- Holds one end of a flow meter on the outside of a drone's spray tank. Datum: the tank's face, on the axis of the meter's fixing hole.
- The tank is HDPE, 3 mm thick. Nothing may pierce its wall.
- The meter's lug has a 4.5 mm hole, is 3 mm thick and 14 mm wide, and must rest 12 mm above the tank.
- The side of the meter's body stands 11 mm from the axis.
- The meter weighs 170 g and hangs on two such points. At 2 g each bears 1.7 N, plus the pull of the hoses.
- The meter comes off for service many times.
- Pesticide and wash water run over it.
- 80,000 a year.

No screw may enter the tank, so the thread needs a body of its own that joins the wall. HDPE welds only to its own kind, which settles the material. A thread cut in it would wear out with repeated service, so I mould the boss round a closed, knurled M4 insert of stainless steel, 7 mm wide and 10 mm long. Its two grooves lock it against pulling out. Below it 3 mm of plastic remain, and 2.5 mm after welding.

The boss is 13 mm wide at the top, which leaves 3 mm round the insert, and stands 12 mm high once it is welded, as the meter demands. It widens into a 16 mm sole, 3 mm thick like the tank's wall, with 1 mm more underneath for the weld. A hot plate melts about 0.5 mm off the sole and as much off the tank, so without that stock the boss would end 1 mm too low.

The sole gives about 200 mm² to weld. If one boss took a tug of 50 N on a hose, 12 mm above the tank, the weld would bend under 1.5 N/mm², and HDPE yields above 20. The 200 mm³ of melt, squeezed out round the sole's 50 mm edge, makes a bead some 2 mm wide. The meter's body stands 3 mm from the sole, so the bead clears it by about 1 mm and can stay. A 21 mm sole would leave only 0.5 mm, and its bead would run into the body. The gate leaves a small flat on the sole's edge, a quarter turn from the side that faces the meter.

The model, in build123d:

```python
"""Tank boss. Z = 0 is its top, where the meter's lug rests; the tank's face lies at z = -12, and the weld's stock below it."""

from math import radians, tan
from build123d import *

DRAFT = 1.0
Z = Vector(0, 0, 1)
TANK_WALL = 3
BOSS_D, BOSS_H, INSERT_D, INSERT_L = 13, 12, 7, 10  # welded onto the tank, so that no screw passes through its wall
SOLE_D, WELD_STOCK = 16, 1  # leaves room for the bead beside the meter; the weld takes 0.5 off the sole and 0.5 off the tank


def facing(at, along, across=None):
    """The place at a point whose Z runs along a direction."""
    return Plane(Vector(at), x_dir=across, z_dir=Vector(along)).location


def outline(corners):
    """A polygon; a third number rounds that corner."""
    with BuildSketch() as sketch:
        area = sum(a[0] * b[1] - b[0] * a[1] for a, b in zip(corners, [*corners[1:], corners[0]]))
        Polygon(*[tuple(c[:2]) for c in (corners if area > 0 else corners[::-1])], align=None)
        for x, y, radius in (c for c in corners if len(c) > 2 and c[2]):
            fillet(sketch.vertices().sort_by_distance((x, y, 0))[0], radius)
    return sketch.face()


def spun(profile, place=Location()):
    """A profile of (radius, z) corners, revolved about Z."""
    with BuildPart() as solid:
        revolve(Plane.XZ * outline(profile), Axis.Z)
    return place * solid.part


def cone(at, along, d, length, draft=DRAFT):
    return spun([(0, 0), (d / 2, 0), (d / 2 - length * tan(radians(draft)), length), (0, length)], facing(at, along))


def boss(at, along, d, length, draft=DRAFT):
    add(cone(at, along, d, length, draft))


def slab(x0, x1, y0, y1, z0, z1):
    return Solid.make_box(abs(x1 - x0), abs(y1 - y0), abs(z1 - z0), Plane((min(x0, x1), min(y0, y1), min(z0, z1))))


def gate_pad(*limits):
    """A small flat where the gate is clipped off."""
    add(slab(*limits))


def insert_body():
    r = INSERT_D / 2
    grooves = [corner for z in (-2, -6) for corner in ((r, z), (r - 0.7, z), (r - 0.7, z - 2), (r, z - 2))]
    return spun([(0, 0), (r, 0), *grooves, (r, 0.5 - INSERT_L), (0, -INSERT_L)])


with BuildPart() as seat:
    foot = -BOSS_H - WELD_STOCK
    boss((0, 0, foot), Z, SOLE_D, TANK_WALL + WELD_STOCK)
    gate_pad(SOLE_D / 2 - 0.5, SOLE_D / 2 + 0.1, -1.4, 1.4, foot, foot + 2.4)
    boss((0, 0, 0), -Z, BOSS_D, BOSS_H, -DRAFT)
    add(insert_body(), mode=Mode.SUBTRACT)

result = seat.part
```
